- A machine's side cover is held at its corners, 456 mm apart along the top. This part holds the top edge near the middle as well.
- Datum: the underside of the machine's top plate, and the cover's inner face.
- The top plate has two M4 threads, 10 deep and 20 apart, in a line 6 inside the cover's face.
- The cover has a hole for an M3 screw, 8 below the top plate and midway between the two threads.
- The part must not stand out past the cover's inner face.
- Load: at worst the whole cover's weight, 1.1 kg or 11 N, and the tightening of its screw.
- The cover comes off for service, so the thread is used again and again.
- One at each side of the machine, 120 a year.

The cover ends below the top plate, so its screw needs something to bite into there. A small block hung from the plate gives it a thread and cuts the free edge from 456 mm to about half.

The block is 12 × 32 × 16, milled from 6061 bar and anodised. The load is only 11 N, so the screws set its size:

- **Height:** 16 puts the M3 thread halfway up, 8 below the plate.
- **Thickness:** 12 puts the M4 holes 6 from either face. The M3 thread runs right through, so the same block fits left and right.
- **Length:** 32 takes the two M4 screws at 20 apart, with 6 beyond each centre. Two screws keep the block from turning when the cover's screw is tightened.

The M4 holes are 4.5 wide. That lets the block shift by 0.25 to line up with the cover.

The model, in build123d:

```python
"""Cover block. The origin lies on the top plate's underside, midway between its two threads; the cover's inner face is at x = 6, or at x = -6 on the machine's other side."""

from build123d import *

CLEAR = {3: 3.4, 4: 4.5, 5: 5.5, 6: 6.6, 8: 9}
SIDES = (-1, 1)
UP = (0, 0, 1)
REAR = (0, 1, 0)
LEFT = (-1, 0, 0)
RIGHT = (1, 0, 0)
DECK_TOP = 272
DECK_T = 15
DECK_UNDER = DECK_TOP - DECK_T
PILLAR_T = 12
COVER_HIGH_Z = 249
COVER_BLOCK_L, COVER_BLOCK_H, COVER_BLOCK_PITCH = 32, 16, 20
HANGS = (Align.CENTER, Align.CENTER, Align.MAX)


def at(x, y, z, out=UP):
    return Plane((x, y, z), x_dir=REAR if out[0] else LEFT if out == REAR else RIGHT, z_dir=out).location


def drill(places, d, deep):
    with Locations(*places):
        Cylinder(d / 2, deep, align=HANGS, mode=Mode.SUBTRACT)


with BuildPart() as block:
    Box(PILLAR_T, COVER_BLOCK_L, COVER_BLOCK_H, align=HANGS)
    drill([at(0, k * COVER_BLOCK_PITCH / 2, 0) for k in SIDES], CLEAR[4], COVER_BLOCK_H)
    drill([at(PILLAR_T / 2, 0, COVER_HIGH_Z - DECK_UNDER, RIGHT)], 3, PILLAR_T)

result = block.part
```
